Holds the dry food of a pet robot, and forms the body of a drawer that owners take out and wash. Datum: axis of the dosing rotor, x rearward, z = 0 at the floor beneath it.

- At least 350 ml of pieces of 6 to 10 mm.
- Rotor: drum 61.6 across, top at z 12.25, pockets on a radius of 19.5. Its toothed rim is 69 across, up to z 6, and its stirrer 15 across, up to z 30. The outlet lies in front, so food may enter only behind x −9.5. A soft wiper, 49.6 wide, clips to the wall there.
- Floor part: four posts at (±29.5, ±30) end at z 20, with 2.9 screws from below.
- Front hatch: screws at y ±46.5, z 20 and 84, near x −29. It is 104 wide and runs from z −21 to 108. A paw may pull it with 40 N.
- A drive pinion reaches in from behind: radius 15.7 about x 46.5, up to z 9.5.
- Room: 105 wide, up to z 103, of which the lid takes 1.8.
- 3,000 a year.

PP stands washing and food fats, and moulds in one piece with bin and funnel. The bin is 79 × 84 mm outside with walls of 1.8 mm. It gives 75 × 80 × 52 mm, or 312 ml, and the funnel adds about 90 ml.

The funnel leads to a throat 37 long and 54 wide over the rear pockets. Its front wall keeps loose food off the outlet, and is notched for the wiper. The throat ends 0.75 mm above the rotor, too little for a piece to slip through. The front slope is only 41°, because the throat lies so far back; how well food slides there needs a test.

A skirt runs down to the floor round the rotor, with an opening for the pinion. Ribs at both sides carry the hatch. They are 4.7 mm thick at the top, and draft thins them to 3 mm at the lower screws. With 1.7 mm there, a quarter of the 40 N pull would give only about 9 MPa. But a paw can catch the hatch only at an edge: at a lower corner one screw takes about 44 N, and so thin a rib about 40 MPa, where PP yields at about 30. At 3 mm it takes 13 MPa. Ribs so much thicker than the 1.8 mm wall leave sink marks in the bin and cool slowly, which 3,000 a year can bear. The hatch's designer is asked for screws 13 mm long: 9.5 mm ones would enter the hatch's bosses by only 5 mm at the top. Pins on slides form the ribs' holes.

The model, in build123d:

```python
"""Hopper. The brief's datum lies at x = -55.5, z = 92 here."""

import math
from functools import cache
from build123d import *

DRAFT = 0.6
SHUT = 4
PILOT, CLEAR, BOSS = 2.3, 3.4, 6  # for 2.9 thread-forming screws
SIDES = (-1, 1)
X, Y, Z = Vector(1, 0, 0), Vector(0, 1, 0), Vector(0, 0, 1)
ROTOR_X = -55.5
TRAY_Z, HOPPER, HOPPER_TOP, THROAT_X = 92, (79, 84), 192, -65
TRAY_SCREWS, WELL_Z = [(ROTOR_X + a * 29.5, b * 30) for a in SIDES for b in SIDES], TRAY_Z + 20
HATCH_SCREWS, EAR_X = [(s * 46.5, z) for s in SIDES for z in (112, 176)], -84.5
WIPER_W = 49.6
WIPER_Z = TRAY_Z + 20


def lean(length, draft=DRAFT):
    return length * math.tan(math.radians(draft))


def peg(at, way, d, length, draft=DRAFT):
    """A boss, or the core pin of a hole: d across where it starts, narrowing along its way."""
    plane = Plane(origin=at, z_dir=way)
    return Solid.make_cone(d / 2, d / 2 - lean(length, draft), length, plane) if draft else Solid.make_cylinder(d / 2, length, plane)


def slab(x0, x1, y0, y1, z0, z1):
    return Solid.make_box(abs(x1 - x0), abs(y1 - y0), abs(z1 - z0), Plane((min(x0, x1), min(y0, y1), min(z0, z1))))


def oblong(wide, high, r=0):
    with BuildSketch() as sketch:
        if not r:
            Rectangle(wide, high)
        elif r < min(wide, high) / 2 - 1e-6:
            RectangleRounded(wide, high, r)
        else:
            SlotOverall(max(wide, high), min(wide, high), rotation=90 * (high > wide))
    return sketch.sketch.face()


def pad(at, way, wide, high, length, r=0, draft=DRAFT):
    """A drafted pad, rib or pocket. Wide runs along x, or along y where the pad's own way is x."""
    plane, less = Plane(origin=at, x_dir=Y if Vector(way).X else X, z_dir=way), lean(length, draft)
    ends = plane * oblong(wide, high, r), plane.offset(length) * oblong(wide - 2 * less, high - 2 * less, r and r - less)
    return Solid.make_loft([end.outer_wire() for end in ends], ruled=True) if draft else Solid.extrude(ends[0], plane.z_dir * length)


def figure(points):
    """A plane figure through (u, v) corners; a third number rounds that corner."""
    with BuildSketch() as sketch:
        with BuildLine():
            Polyline([p[:2] for p in points], close=True)
        make_face()
        for u, v, r in (p for p in points if len(p) > 2):
            fillet(sketch.vertices().sort_by_distance((u, v, 0))[0], r)
    return sketch.sketch.face()


def both(*shapes):
    return [*shapes, *(shape.mirror(Plane.XZ) for shape in shapes)]


def funnel(grow):
    """The hopper's room: a throat over the rear pockets, a funnel and the bin."""
    def section(z, x0, x1, half, r0, r1, more):
        corners = [(x0 - more, -half - more, r0 + more), (x1 + more, -half - more, r1 + more), (x1 + more, half + more, r1 + more), (x0 - more, half + more, r0 + more)]
        return (Pos(0, 0, z) * figure(corners)).outer_wire()
    throat, long, wide = (THROAT_X, THROAT_X + 37, 27, 1.5, 22), HOPPER[0] / 2 - 1.8, HOPPER[1] / 2 - 1.8
    bin_at = lambda z: section(z, ROTOR_X - long, ROTOR_X + long, wide, 7, 7, grow - lean(HOPPER_TOP - z))
    return Solid.make_loft([section(TRAY_Z + 8, *throat, grow - 0.17), section(TRAY_Z + 24 - 0.4 * grow, *throat, grow), bin_at(TRAY_Z + 48 - 0.4 * grow), bin_at(HOPPER_TOP + 1)], ruled=True)


def wiper_notch():
    return pad((THROAT_X, 0, WIPER_Z - 8), Z, 8, WIPER_W + 1.4, 8, draft=SHUT)


@cache
def make_hopper():
    with BuildPart() as under:
        add(pad((ROTOR_X, 0, TRAY_Z), Z, *(size - 2 * lean(HOPPER_TOP - TRAY_Z) - 3 for size in HOPPER), 50, 6.3))
        add(funnel(1.8) & slab(-110, 0, -50, 50, TRAY_Z + 13, TRAY_Z + 60), mode=Mode.SUBTRACT)
        add([peg((x, y, WELL_Z), Z, BOSS - 0.4, 32, -DRAFT) for x, y in TRAY_SCREWS], mode=Mode.SUBTRACT)
    with BuildPart() as hopper:
        add(pad((ROTOR_X, 0, HOPPER_TOP), -Z, *HOPPER, HOPPER_TOP - TRAY_Z, 8.8))
        add(both(pad((EAR_X + 0.65, 45.5, HOPPER_TOP), -Z, 4.7, 12, 86)))  # ribs for the hatch, 3 thick at its lower screws
        add([funnel(0), under.part], mode=Mode.SUBTRACT)
        add([pad((ROTOR_X + HOPPER[0] / 2, 0, TRAY_Z), Z, 10, 32, 10.7, draft=3), wiper_notch()], mode=Mode.SUBTRACT)  # for the pinion and the wiper
        add([*(peg((x, y, WELL_Z), Z, PILOT + 0.1, 14) for x, y in TRAY_SCREWS), *(peg((EAR_X - 3, y, z), X, CLEAR, 7, 0) for y, z in HATCH_SCREWS)], mode=Mode.SUBTRACT)
    return hopper.part


result = make_hopper()
```
